In an electric press cylinder, this part holds the ball screw's thrust bearings and joins the barrel to the drive's mounting plate. Take the plate's upper face on the screw's axis as datum. The plate is 12 mm thick with a 56 mm bore, M6 screws at (±16, ±31) and a 4 mm dowel at (31, 14). Three bearings, 42 mm outside, stand from -8 to +31; a 25 mm lock nut below them is tightened with a socket spanner from underneath, and a pulley turns at -16. Their retainer has six M4 screws on a 52 mm circle. The barrel, 75 mm square, starts at +33, with M8 threads at (±29, ±29) and 4 mm dowels at (-31.5, 19) and (19, -31.5). An M5 bolt at +9 pushes the gearbox away on the -y side. Thrust is 10.78 kN toward the plate, 16.2 kN at peak. We need 300 a year.

The bearings reach below the plate's face, so the block gets a spigot that both houses them and centres the plate. It is 55.96 mm across and 14 deep, which leaves 2 mm to the pulley. Inside it a 6 mm floor carries the outer rings, and with them both the thrust and the retainer's clamping force. Six M4 screws of class 8.8, fully tightened, press with about 4 kN each, so the floor sees at most (10,780 + 24,000) / (π x 42 x 6) = 44 MPa in shear, 51 at the peak, which is easy for 6061-T6 with some 140 at yield. A 35 mm bore through the floor lets the spanner in and still leaves a 3.5 mm ledge under the rings.

At 300 a year I mill it from block. The bearing seat and the barrel's face are cut in one set-up so that they are square; the spigot is then cut from the bore. The M8 heads sink 8.5 mm into the underside, clear of the plate. The jack bolt's hole stops about 4 mm short of the bearing seat.

CAD program (CadQuery, mm):

```python
"""Bearing block."""

import math
import cadquery as cq

PITCH = {3: 0.5, 4: 0.7, 5: 0.8, 6: 1.0, 8: 1.25}
CORE = {3: 2.5, 4: 3.3, 5: 4.2, 6: 5.0, 8: 6.8}
CLEAR = {3: 3.4, 4: 4.5, 5: 5.5, 6: 6.6, 8: 9.0}
COUNTERBORE = {4: (7.5, 4.5), 6: (11, 6.5), 8: (14, 8.5)}
TAP_ROOM = 3  # pitches of drilled hole under a thread
DOWEL_D = 4
DOWEL_SEAT = 5
LEAD_IN = 0.5
HOUSING_H, PLATE_T = 41, 12
JACK_Z = 9
JACK_THREAD = 10
PLATE_TOP = HOUSING_H + PLATE_T
BARREL_W = 75
BARREL_R = 8
TIE_AT = 29
TIES = [(x, y) for x in (-TIE_AT, TIE_AT) for y in (-TIE_AT, TIE_AT)]
BARREL_DOWELS = [(-31.5, 19), (19, -31.5)]
FACE = BARREL_W / 2
BLOCK_H, BLOCK_FLOOR, BLOCK_BORE = 33, 6, 35  # the bore passes the lock nut's socket spanner
SPIGOT_D, SPIGOT_H, SPIGOT_PLAY = 56, 14, 0.04  # its wall and floor carry the thrust and the retainer's clamping force
BEARING_D = 42
BLOCK_SCREWS, BLOCK_THREAD = [(x, y) for x in (-16, 16) for y in (-31, 31)], 16.5  # M6
BLOCK_DOWEL = (31, 14)
RETAINER_PCD, RETAINER_SCREWS, RETAINER_CLOCK, RETAINER_THREAD = 52, 6, 15, 10  # M4
BARREL_Z = PLATE_TOP + BLOCK_H
BEARING_Z = PLATE_TOP - SPIGOT_H + BLOCK_FLOOR


def polar(radius, angle):
    return radius * math.cos(math.radians(angle)), radius * math.sin(math.radians(angle))


def bolt_circle(pcd, count, start=0):
    return [polar(pcd / 2, start + 360 * k / count) for k in range(count)]


def holes(points, d, start, depth, plane="XY"):
    """Holes from the level start, depth along the plane's normal."""
    return cq.Workplane(plane).workplane(offset=start).pushPoints(points).circle(d / 2).extrude(depth)


def tapped_holes(points, size, start, depth, plane="XY"):
    core_depth = depth + math.copysign(TAP_ROOM * PITCH[size], depth)
    return holes(points, size, start, depth, plane).union(holes(points, CORE[size], start, core_depth, plane))


def sunk_holes(points, size, start, depth):
    """Clearance holes with a counterbore for a cap head."""
    head_d, head_depth = COUNTERBORE[size]
    return holes(points, CLEAR[size], start, depth).union(
        holes(points, head_d, start, math.copysign(head_depth, depth))
    )


spigot = (
    cq.Workplane("XY")
    .circle((SPIGOT_D - SPIGOT_PLAY) / 2)
    .extrude(-SPIGOT_H)
    .faces("<Z")
    .edges()
    .chamfer(LEAD_IN)
)

block = (
    cq.Workplane("XY")
    .rect(BARREL_W, BARREL_W)
    .extrude(BLOCK_H)
    .edges("|Z")
    .fillet(BARREL_R)
    .union(spigot)
    .cut(holes([(0, 0)], BLOCK_BORE, BLOCK_H, -BLOCK_H - SPIGOT_H))
    .cut(holes([(0, 0)], BEARING_D, BLOCK_H, BEARING_Z - BARREL_Z))
    .faces(">Z")
    .edges(cq.selectors.RadiusNthSelector(-1))
    .chamfer(LEAD_IN)
)

block = (
    block.cut(sunk_holes(TIES, 8, 0, BLOCK_H))
    .cut(tapped_holes(BLOCK_SCREWS, 6, 0, BLOCK_THREAD))
    .cut(tapped_holes(bolt_circle(RETAINER_PCD, RETAINER_SCREWS, RETAINER_CLOCK), 4, BLOCK_H, -RETAINER_THREAD))
    .cut(tapped_holes([(0, JACK_Z)], 5, FACE, -JACK_THREAD, "XZ"))
    .cut(holes([BLOCK_DOWEL], DOWEL_D, 0, DOWEL_SEAT))
    .cut(holes(BARREL_DOWELS, DOWEL_D, BLOCK_H, -DOWEL_SEAT))
)

result = block
```
